A loose seal lies between twelve glass chips and the flat press platen, 112 x 80 mm, that feeds them air. From the centre, in mm, the chips' inlet wells are at x ±9, ±27, ±45 and y ±11, and their outlet wells at the same x and y ±33; all are 4.5 wide. The platen has a 2 mm air port over each inlet. Outlets must stay closed. The seal stays on while a camera reads the 12 x 11 mm chamber field midway between each chip's wells. The platen presses with 170 N against air at up to 1.2 bar, at about 70 °C, and must come away cleanly when it rises. Two 8 mm knobs at x ±63 stand up past the seal and can locate it. Users peel it off by hand and steam it at 121 °C. We use 200 a year.

Soft silicone, 30 Shore A, seals at low force and bears steam. It is vacuum-cast in a simple mould.

The sheet is 2 mm thick. Round beads, 6.4 mm across and 0.5 mm high, surround all 24 wells on both faces, so most of the force goes into narrow rings. At 1.2 bar the air lifts with 24 × π × 3.2² × 0.12 = 93 N, little more than half of the 170 N available. Only the inlets have 2 mm ports; over the outlets the sheet is closed.

Windows of 13 x 12 mm leave the chambers in view. Fourteen pips stand 1.3 mm high, 0.8 mm above the beads. The platen squeezes them, and as it rises they push it off the beads.

Slots 8.2 mm wide at both ends fit round the knobs. Two tabs, 28 mm wide, reach 11 mm past the long edges for peeling.

The model, in build123d:

```python
"""Pad. 30 Shore A; it lies on the chips and leaves with them. Beads seal both wells of each chip, and the taller pips push the rising platen off the beads."""

from build123d import *

SIDES = (-1, 1)
CARRIER_W = 136
KNOBS = (-63, 63)
KNOB_D = 8
CHIP_PITCH = 18
CHIP_Y = 22
WELL_Y = 11
OUTLET_Y = 33
COLUMNS = [(k - 2.5) * CHIP_PITCH for k in range(6)]
POCKETS = [Rot(0, 0, turn) * Pos(x, CHIP_Y) for turn in (0, 180) for x in COLUMNS]
PLATEN = (112, 80, 14)
PAD_T, BEAD_R, BEAD_H, PIP_H = 2, 3.2, 0.5, 1.3
PORTS, OUTLETS = ([(x, s * y) for x in COLUMNS for s in SIDES] for y in (WELL_Y, OUTLET_Y))
UP = (0, 0, 1)
RIGHT = (1, 0, 0)
CUT = Mode.SUBTRACT


def seats(way, level, points=((0, 0),)):
    """Places on a face that looks along way at that level; points give the other two coordinates."""
    k = [abs(v) for v in way].index(1)
    across = RIGHT if k == 2 else Vector(UP).cross(Vector(way))
    return [Plane((*p[:k], level, *p[k:]), across, way).location for p in points]


def row(values, v=0):
    return [(u, v) for u in values]


def pierce(points, d):
    with Locations(*points):
        Circle(d / 2, mode=CUT)


with BuildPart() as pad:
    with BuildSketch():
        RectangleRounded(CARRIER_W, PLATEN[1], 3)
        RectangleRounded(28, PLATEN[1] + 22, 4)  # tabs to peel it off by
        pierce(PORTS, 2)
        with Locations(*POCKETS):
            RectangleRounded(13, 12, 1.5, mode=CUT)  # windows over the chambers
        with Locations(*row([s * (KNOBS[1] + 5) for s in SIDES])):
            SlotCenterToCenter(10, KNOB_D + 0.2, mode=CUT)
    extrude(amount=PAD_T)
    for z in 0.8 - BEAD_H, PAD_T + BEAD_H - 0.8:
        with Locations(*seats(UP, z, PORTS + OUTLETS)):
            Torus(BEAD_R, 0.8)
    with Locations((0, 0, PAD_T + PIP_H - 1.5)), GridLocations(CHIP_PITCH, 2 * CHIP_Y, len(COLUMNS) + 1, 2):
        Sphere(1.5)

result = pad.part
```
